- Cools a 6 W chip on a plug-in card. Air: 55 °C, 1 m/s. The chip's lid may reach 105 °C.
- Datum: the lid's centre at the board's face; x across the card, y along it.
- Lid: 22 × 22, corners R3.5, top at 3.1. The 27 × 27 package around it is 2.15 high. A 20 × 20 × 0.1 film (4 W/mK) lies between lid and sink. The lid must also locate the sink sideways.
- A spring clip comes down from above and presses at height 4.8 with four fingers, 1.8 wide, along x = ±4.03. Its frame is 29.7 (x) × 27 (y) outside and 23 × 23 inside.
- The clip's hooks, 26 apart across x, must be spread past the package by the sink as they descend.
- Optional 40 mm fan: four M2.5 thread-forming screws, 32 × 32.
- Room: x ±21, y ±38, height 14.47.
- Sink mass 25 g at most; 50,000 a year; no cold forge.

A rise of 50 K is allowed. With 20 W/m²K assumed, 6 W needs at least 60 cm², so a plate won't do. I use 208 round pins, 1.15 mm across and 8.7 mm tall at 2.3 mm pitch. With base and posts they offer about 85 cm² and a 35 K rise, to be tested.

The sink is cast in A356 from a wax pattern, then e-coated black. It weighs about 15 g; copper would be 52 g. Fill and wax release of such thin, straight pins need proving.

The underside is skimmed, and a 0.9 mm pocket takes film and lid with 0.15 mm of play a side. The pins form three fields, with channels between them for the clip's frame. Wider lanes, 2.3 mm clear, admit its fingers.

Notches make the base an H. Their sides slope 20°, from 25.6 mm apart at the top to 27.4 mm below, so the hooks enter freely and, with the sink centred, leave spread 0.2 mm a side past the 27 mm package. The pocket's play lets the sink sit 0.15 mm off, and both hooks still clear the package's edge, one of them by only 0.05 mm; with 27.2 mm below, that one would come down 0.05 mm inside it. Four posts have 2.3 mm pilot holes, 7 mm deep. They end 13.5 mm above the board, so a fan 10 mm thick reaches 23.5 mm, 9 mm beyond the room: it can be fitted only where the next slot is empty. Shorter posts are no cure, as even on the bare base, 4.8 mm up, the fan would stand out by 0.3 mm. The lead engineer must choose between a fan for such slots only and no fan.

The part in CadQuery (millimetres):

```python
"""Heat sink. z = 0 is its underside, 2.3 mm above the board's face."""

import math

import cadquery as cq

LID = 22
LID_R = 3.5
POCKET_PLAY, POCKET_DEPTH = 0.15, 0.9  # the lid stands in it and keeps the sink in place
SINK_W, SINK_L, SINK_H, BASE_T, BASE_R, BASE_EDGE_R, BASE_DRAFT = 39.4, 50.4, 11.2, 2.5, 1.5, 0.3, 1.5
WAIST_L, WAIST_R = 27.5, 0.8
WAIST_W, WAIST_RAMP = 27.4, 20  # its sloped sides spread the clip's hooks, even with the sink off centre
PIN_PITCH, BANK_Y = 2.3, 16.8
PIN_D = PIN_PITCH / 2  # a pin is as wide as the air gap beside it
POST_D, POST_SPAN = 3.8, 32  # 40 mm fan: holes 32 apart
POST_HOLE_D, POST_HOLE_DEPTH = 2.3, 7  # pilot for an M2.5 thread-forming screw
BANK_ROWS = [(1, 2, 3, 4, 5), (0, 1, 2, 3, 4, 5, 6, 8), range(9), range(9)]  # columns each side, inner row first
FIELD_COLUMNS, FIELD_ROWS = (0, 1, 2.5, 3.5, 4.5), 10
PINS = sorted({(sx * c * PIN_PITCH, sy * (BANK_Y + i * PIN_PITCH))
               for i, row in enumerate(BANK_ROWS) for c in row for sx in (-1, 1) for sy in (-1, 1)}
              | {(sx * c * PIN_PITCH, (i - (FIELD_ROWS - 1) / 2) * PIN_PITCH)
                 for i in range(FIELD_ROWS) for c in FIELD_COLUMNS for sx in (-1, 1)})


def sink_casting():
    """The heat sink before its pocket and holes are cut, without the stock that the skim takes off."""
    waist_top = WAIST_W / 2 - BASE_T * math.tan(math.radians(WAIST_RAMP))
    waist = (
        cq.Workplane("XZ")
        .polyline([(-WAIST_W / 2, 0), (WAIST_W / 2, 0), (waist_top, BASE_T), (-waist_top, BASE_T)])
        .close()
        .extrude(BANK_Y, both=True)  # runs on into the ends
    )
    ends = (
        cq.Workplane("XY")
        .rarray(1, (SINK_L + WAIST_L) / 2, 1, 2)
        .rect(SINK_W, (SINK_L - WAIST_L) / 2)
        .extrude(BASE_T, taper=BASE_DRAFT)
    )
    base = waist.union(ends)

    def corners(x_min, x_max):
        """The upright edges of the base between two distances from its middle."""
        return base.edges().filter(
            lambda e: 0.1 < e.Center().z < BASE_T - 0.1 and x_min < abs(e.Center().x) < x_max
        )

    base = corners(0, WAIST_W / 2).fillet(WAIST_R)
    base = corners(SINK_W / 2 - 1, SINK_W / 2).fillet(BASE_R)
    base = base.faces(">Z").edges().fillet(BASE_EDGE_R)

    pins = cq.Workplane("XY").pushPoints(PINS).circle(PIN_D / 2).extrude(SINK_H)
    posts = cq.Workplane("XY").rarray(POST_SPAN, POST_SPAN, 2, 2).circle(POST_D / 2).extrude(SINK_H)
    return base.union(pins).union(posts)


pocket = (
    cq.Workplane("XY")
    .rect(LID + 2 * POCKET_PLAY, LID + 2 * POCKET_PLAY)
    .extrude(POCKET_DEPTH)
    .edges("|Z")
    .fillet(LID_R + POCKET_PLAY)
)
post_holes = (
    cq.Workplane("XY", origin=(0, 0, SINK_H))
    .rarray(POST_SPAN, POST_SPAN, 2, 2)
    .circle(POST_HOLE_D / 2)
    .extrude(-POST_HOLE_DEPTH)
)
sink = sink_casting().cut(pocket).cut(post_holes)

result = sink
```
